- Threaded cap that compresses an unloader's spring to set the pump's pressure.
- Datum: the top face of a fixed stop nut. The cap's lower end rests there at 250 bar and rises 6.5 mm for the lowest pressure.
- Turns on an M22 x 1 male thread that ends 18.4 mm above the datum.
- Spring: 17.1 mm outside, 43.5 mm free, 49 N/mm. Its lower end stands 1.6 mm below the datum. It must give 392 N at the 250 bar stop, and reaches 490 N when the valve lifts.
- A plastic knob covers the cap, drives it with up to 3 N m and is held on top by an M5 countersunk screw that reaches 6.9 mm into it.
- The knob's inside is at most 28.6 mm across near the top.
- 5,000 a year, outdoors.

The spring settles the inside height. 392 N / 49 N/mm is 8 mm of compression, so the spring must be 35.5 mm long at the stop. Its lower end is 1.6 mm below the datum, which puts the cap's inner roof at 33.9 mm.

I turn the cap from 25 mm hexagon bar in C360 brass. The bar's own flats drive the knob, with no pin or spline. The corners are turned down to 28.2 mm to enter the knob. Over the thread, 1.5 mm of brass remains at the flats, and 490 N puts only about 3 MPa into that section.

The M22 x 1 thread is 21 mm deep, so the male thread's end never reaches its bottom at the stop. At the lowest pressure nearly 12 mm still overlaps. Above it a 21 mm bore clears the spring. The overall length is 41 mm, leaving a 7.1 mm roof with a hole for the knob's screw, drawn at 5 mm and tapped M5 from a 4.2 mm drill.

The part in CadQuery (millimetres):

```python
"""Adjuster, its open lower end at z = 0. BODY_TOP, STEM_TOP and the names ending in _Z count from the unloader's outlet axis instead."""

import cadquery as cq

BODY_TOP = 31
KNOB_THREAD = (22, 1)
STEM_TOP = 41
SPRING_Z = STEM_TOP + 3
SPRING_L = 38
KNOB_DOWN = 2.5  # turns down from ADJUSTER_Z to the stop nut and 250 bar; six and a half turns back up from the nut give 47 bar
LOCKNUT_Z, LOCKNUT = BODY_TOP + 8.6, (28, 6)
ADJUSTER_Z = LOCKNUT_Z + LOCKNUT[1] + KNOB_DOWN
ADJUSTER_FLATS, ADJUSTER_L, ADJUSTER_DEPTH, ADJUSTER_TAP = 25, 41, SPRING_Z + SPRING_L - ADJUSTER_Z, 21

# The outline of a hexagon whose corners are turned off at 30 degrees.
corners, bevel = 28.2, 1.1
outline = [
    (0, 0),
    ((ADJUSTER_FLATS - 0.5) / 2, 0),
    (corners / 2, bevel),
    (corners / 2, ADJUSTER_L - bevel),
    ((ADJUSTER_FLATS - 0.5) / 2, ADJUSTER_L),
    (0, ADJUSTER_L),
]
turned = cq.Workplane("XZ").polyline(outline).close().revolve(360, (0, 0, 0), (0, 1, 0))

result = (
    cq.Workplane("XY")
    .transformed(rotate=(0, 0, 30))
    .polygon(6, ADJUSTER_FLATS, circumscribed=True)
    .extrude(ADJUSTER_L)
    .intersect(turned)
    .faces("<Z").workplane().hole(5)
    .faces("<Z").workplane().hole(KNOB_THREAD[0] - KNOB_THREAD[1], ADJUSTER_DEPTH)
    .faces("<Z").workplane().hole(KNOB_THREAD[0], ADJUSTER_TAP)
)
```
